A robot's head has two visible screws on each side. Hide each pair under a rounded ear piece that a technician can pull off by hand. Both sides use the same piece, 300 a year.

The head is a body of revolution about a vertical axis, with a radius of 123 mm at its widest. The ear's centre is 7 mm above that level, and the radius falls to 120 at 30 mm above and below the widest level. The wall is 3 mm thick with a 10.2 mm hole at the ear's centre, pointing at the head's axis. The screw heads are 7.6 across and 2.2 high, some 30 and 34 mm from the hole on either side.

It may stand out from the head by up to 40 mm. It carries only its own weight and the odd knock, indoors, and should match the painted head.

A hollow cap with a curved seat and a barbed stud has undercuts that would make a mould costly for 300 a year. Printed in PA12 powder it needs no tool, and the nylon is springy enough for a snap.

The cap is a dome 101 mm across, with a wall 2 mm thick at the crown and nearly 3 elsewhere, standing 31 mm out from the head. It clears both screw heads. Its rim is cut to the head's own shape with 0.1 mm of gap, and ends in a blunt edge that won't chip.

The stud is 10 across, bored 5.5 and split by a 2.5 slot into two prongs 26 long. Barbs stand 0.8 proud. Their corners, 3.5 off the middle, reach 4.63 to the side where the hole leaves 3.71, so each prong bends 0.92 mm in the hole: 1.5 x 3.75 x 0.92 / 22² = 1.1 % strain, from which the nylon still springs back. Flats on the stud let the barbs pass the round hole. Behind the wall a 45 degree ramp lets go at a firm pull.

It is filled and painted.

CAD program (FreeCAD, mm):

```python
"""Ear pod. A cap over two of the head's screws; its split stud snaps into the head's wall, and its 45 degree ramp lets go at a firm pull.
The origin is on the head's axis, level with the hole; z points out through the hole and y up."""

import FreeCAD as App
import Part
from FreeCAD import Vector

WALL = 3
GLUE = 0.1
HEAD = ((36, 1238), (66, 1259), (90, 1283), (109, 1313), (120, 1345), (123, 1375), (120, 1405), (107, 1442), (83, 1473), (46, 1494), (0, 1500))
HEAD_R = HEAD[5][0]
EAR_Z = 1382
EAR_WALL = 2
EAR_STUD = 10
EAR_BARB = 0.8
EAR_BORE, EAR_SLIT, EAR_PRONG = 5.5, 2.5, 26  # bore and slit leave the stud's two prongs with edges 1 thick
EAR = ((56, 108), (46, 121), (34, 136), (21, 148), (0, 154))  # radius, distance from the head's axis
EAR_RIM, EAR_RIM_RISE = 101, 2.5  # the pod ends in a blunt edge on this circle, which lies so far above its axis
Z = Vector(0, 0, 1)


def spline(points, start, end):
    curve = Part.BSplineCurve()
    curve.interpolate(Points=points, InitialTangent=start, FinalTangent=end)
    return curve


def head_line(inset):
    curve = spline([Vector(r, 0, z) for r, z in HEAD], Vector(0.86, 0, 0.5), Vector(-1, 0, 0))
    line = curve.toShape()
    params = [curve.parameterAtDistance(curve.length() * k / 24) for k in range(25)]
    points = [line.valueAt(u) + line.tangentAt(u).cross(Vector(0, 1, 0)) * inset for u in params]
    return points, spline(points, line.tangentAt(params[0]), line.tangentAt(params[-1])).toShape()


def head_body(inset):
    points, line = head_line(inset)
    foot = Vector(0, 0, points[0].z)
    profile = Part.Face(Part.Wire([line, Part.makeLine(points[-1], foot), Part.makeLine(foot, points[0])]))
    return profile.rotated(Vector(), Z, 90).revolve(Vector(), Z, 360)


def dome(wall):
    line = [Vector(max(r - wall, 0), 0, z - wall) for r, z in EAR]
    curve = spline(line, Vector(-0.7, 0, 0.7), Vector(-1, 0, 0)).toShape()
    foot = Vector(0, 0, line[0].z)
    profile = Part.Face(Part.Wire([curve, Part.makeLine(line[-1], foot), Part.makeLine(foot, line[0])]))
    return profile.revolve(Vector(), Z, 360)


inside = HEAD_R - WALL - 0.35
pod = dome(0).cut(dome(EAR_WALL))
pod = pod.common(Part.makeCylinder(EAR_RIM / 2, 2 * HEAD_R, Vector(0, EAR_RIM_RISE, 0)))
place = App.Placement(Vector(0, -EAR_Z, 0), App.Rotation(Vector(1, 0, 0), -90))
pod = pod.cut(head_body(-GLUE).transformed(place.toMatrix()))

r, root = EAR_STUD / 2, EAR[-1][1] - EAR_WALL + 0.5
profile = [(EAR_BORE / 2, root), (EAR_BORE / 2, inside - 5), (r - 0.6, inside - 5), (r + EAR_BARB, inside - EAR_BARB - 0.5), (r + EAR_BARB, inside - EAR_BARB), (r, inside), (r, root)]
points = [Vector(x, 0, z) for x, z in profile]
stud = Part.Face(Part.makePolygon(points + points[:1])).revolve(Vector(), Z, 360)
pod = pod.fuse(stud).removeSplitter()

pod = pod.cut(Part.makeBox(EAR_SLIT, 2 * EAR_STUD, EAR_PRONG, Vector(-EAR_SLIT / 2, -EAR_STUD, inside - 5)))
for y in (r, -r):  # flats let the barbs pass the round hole
    pod = pod.cut(Part.makeBox(2 * EAR_STUD, 3, EAR_PRONG, Vector(-EAR_STUD, y - 1.5, inside - 5)))

result = pod.removeSplitter()
Part.show(result)
```
